A fuse contact with two copper legs grips a 6 mm blade at only 15 N a leg by itself, and needs a spring that adds about 55 N to each. With the blade in, the legs' outer faces are 9 mm apart over a flat waist 9.3 mm high; each has a blind 90° conical seat, 2.3 mm wide at the face, at half that height and 3.2 mm in from the side edge that faces the fuse link, while the blade comes in from the front, between the legs' flared tips. The legs reach up to 16 mm in from that edge, the blade at least 5.25 mm, and plastic barriers stand 15 mm to each side of the middle; the spring is pushed on from the far side and must stay put as blades come and go, and 24,000 are needed a year, for air at -25 to +40 °C outside the box.

What is asked for is an equal squeeze on two legs, at one known point on each. A hairpin does this in one piece: its legs lie outside the contact's, and its bow passes behind them, 20.5 mm on the inside from the edge that faces the link.

Each leg carries an embossed cone, 0.9 mm high, that drops 0.4 mm into the contact's seat. The cones hold the spring in place and keep the rest of its legs 0.5 mm off the copper. The force therefore always acts 3.2 mm from the edge, where even the shortest blade lies.

The strip is 8 mm wide, inside the 9.3 mm waist, and 1 mm thick. At the bow, 55 N acts over 17.8 mm: 55 x 17.8 / 1.33 = 736 MPa. That calls for hard-rolled 301 strip, which also needs no plating. It is blanked along the grain, so that the bends run across it, and formed on a multi-slide.

The model shows the spring free, as it is made. Made to the shape in which it sits, spread by the contact with the blade in, it would press with 0 N instead of 55 N. Each leg is therefore closed further at its cone. The straight leg and half the bow give 55 x (620 + 2,182) / (190,000 x 0.667) = 1.2 mm, so the cones' tips stand about 5.8 mm apart when free, not 8.2 mm. For this the bow is bent 5.8° past a half circle on each side; on the contact, the legs open until they are nearly parallel. When free, the legs' ends are only about 7 mm apart, and must be held open while the spring is pushed on over the empty contact.

The model, in CadQuery:

```python
"""Jaw spring. Hairpin that adds about 55 N to the 15 N with which each leg grips the blade. It is drawn free, as it is made; the jaw with the blade in spreads its legs until they are nearly parallel. The origin lies on the edge of the jaw (the fuse contact) that faces the link, halfway up its waist"""

import cadquery as cq

JAW_L = 16
SPRING_SEAT_Y = 3.2
JAW_SPRING_W, JAW_SPRING_T, JAW_SPRING_R = 8, 1, 5
PIP_D, PIP_H = 1.5, 0.9
FREE_LEAN = 0.102  # slope of each free leg toward the other; its cone stands 1.2 further in than it sits


def on_leg(x, y, s):
    """Where a point of an upright leg lies once the leg, on the side s, leans inward about the middle of the bow."""
    return s * (x * along.y + (y - bow) * along.x), bow - x * along.x + (y - bow) * along.y


def pip(x, s):
    """Cone that narrows from x toward the middle of the hairpin, on the side s."""
    return cq.Workplane(
        obj=cq.Solid.makeCone(
            PIP_D / 2 + PIP_H,
            PIP_D / 2,
            PIP_H,
            cq.Vector(*on_leg(x, SPRING_SEAT_Y + wrap, s)),
            cq.Vector(-s * along.y, along.x, 0),
        )
    )


inside, outside, bow = JAW_SPRING_R, JAW_SPRING_R + JAW_SPRING_T, JAW_L - 0.5
along = cq.Vector(FREE_LEAN, 1, 0).normalized()  # the right leg's way from its end to the bow
wrap = FREE_LEAN * (inside + outside) / 2  # what the bow, bent further, takes of each leg's length
spring = (
    cq.Workplane("XY")
    .moveTo(*on_leg(outside, wrap, -1))
    .lineTo(*on_leg(outside, bow, -1))
    .threePointArc((0, bow + outside), on_leg(outside, bow, 1))
    .lineTo(*on_leg(outside, wrap, 1))
    .lineTo(*on_leg(inside, wrap, 1))
    .lineTo(*on_leg(inside, bow, 1))
    .threePointArc((0, bow + inside), on_leg(inside, bow, -1))
    .lineTo(*on_leg(inside, wrap, -1))
    .close()
    .extrude(JAW_SPRING_W / 2, both=True)
    .faces("<Y")
    .edges("#Z")
    .fillet(2)
)
# An embossed cone on each leg rides onto the jaw, drops into its seat, and alone bears on it
for s in (-1, 1):
    spring = spring.union(pip(inside, s)).cut(pip(outside, s))

result = spring
```
